When rain falls, a sampler's lid lies on a tilted dish. This bracket holds the dish between the machine's two side plates.

Datum: the middle of the dish's underside. X runs up the slope, Y across, Z along the dish's axis, which leans 46° from upright.

- The dish's floor is flat, with two 6.6 mm holes at Y = ±90. Its drain at X = -133 must stay open.
- The side plates' inner faces are at Y = ±157. Each has two 6.6 mm holes, at X -28, Z -80 and at X 16, Z -106.
- The dish must adjust by 5 mm either way along Z, to set how hard the lid's soft pad is pressed.
- A jammed drive presses the dish along Z with up to 290 N.
- Outdoors, for ten years.
- 100 a year, with no press tools.

A flat seat and two parallel sides make a U, so one laser-cut blank with two folds does the job. I use 3 mm 5052-H32, which folds to a 4 mm inside radius and stands the weather bare.

The U is 314 mm over its ears, to fit between the plates. Its seat is 90 mm wide, so it ends 45 mm from the middle and leaves the drain open.

The ears run 122 mm down to reach the lower holes. Their holes are slots, 6.6 mm wide with 5 mm of travel each way along the dish's axis. The seat's two holes are plain.

At 290 N, each dish screw carries 145 N at 67 mm from the ear, which is 9.7 N m. Across the hole the seat's modulus is 125 mm³, giving 78 MPa against a yield of about 195 MPa.

The part in CadQuery (millimetres):

```python
"""Dish bracket."""

import cadquery as cq

PANEL, PANEL_R = 3, 4
CLEAR = {2: 2.4, 3: 3.4, 4: 4.5, 5: 5.5, 6: 6.6, 8: 9, 10: 11}
HALF_WIDTH = 160  # over the side plates
INSIDE = HALF_WIDTH - PANEL
DISH_BOLT_Y = 90
DISH_ADJUST = 5
BRACKET_WIDTH, BRACKET_EAR = 90, 122
BRACKET_HOLES = [(-28, -80), (16, -106)]

set_back = PANEL + PANEL_R
hollow = (
    cq.Workplane("XY", origin=(0, 0, -BRACKET_EAR))
    .box(BRACKET_WIDTH, 2 * (INSIDE - PANEL), BRACKET_EAR - PANEL, centered=(True, True, False))
    .edges("|X and >Z")
    .fillet(PANEL_R)
)
bracket = (
    cq.Workplane("XY", origin=(0, 0, -BRACKET_EAR))
    .box(BRACKET_WIDTH, 2 * INSIDE, BRACKET_EAR, centered=(True, True, False))
    .edges("|X and >Z")
    .fillet(set_back)
    .cut(hollow)
    .edges("|Y and <Z")
    .fillet(20)
)

bolt_holes = (
    cq.Workplane("XY")
    .pushPoints([(0, -DISH_BOLT_Y), (0, DISH_BOLT_Y)])
    .circle(CLEAR[6] / 2)
    .extrude(-PANEL)
)
# the slots set the parked pad's squeeze
slots = (
    cq.Workplane("XZ")
    .pushPoints(BRACKET_HOLES)
    .slot2D(2 * DISH_ADJUST + CLEAR[6], CLEAR[6], 90)
    .extrude(HALF_WIDTH, both=True)
)

result = bracket.cut(bolt_holes).cut(slots)
```
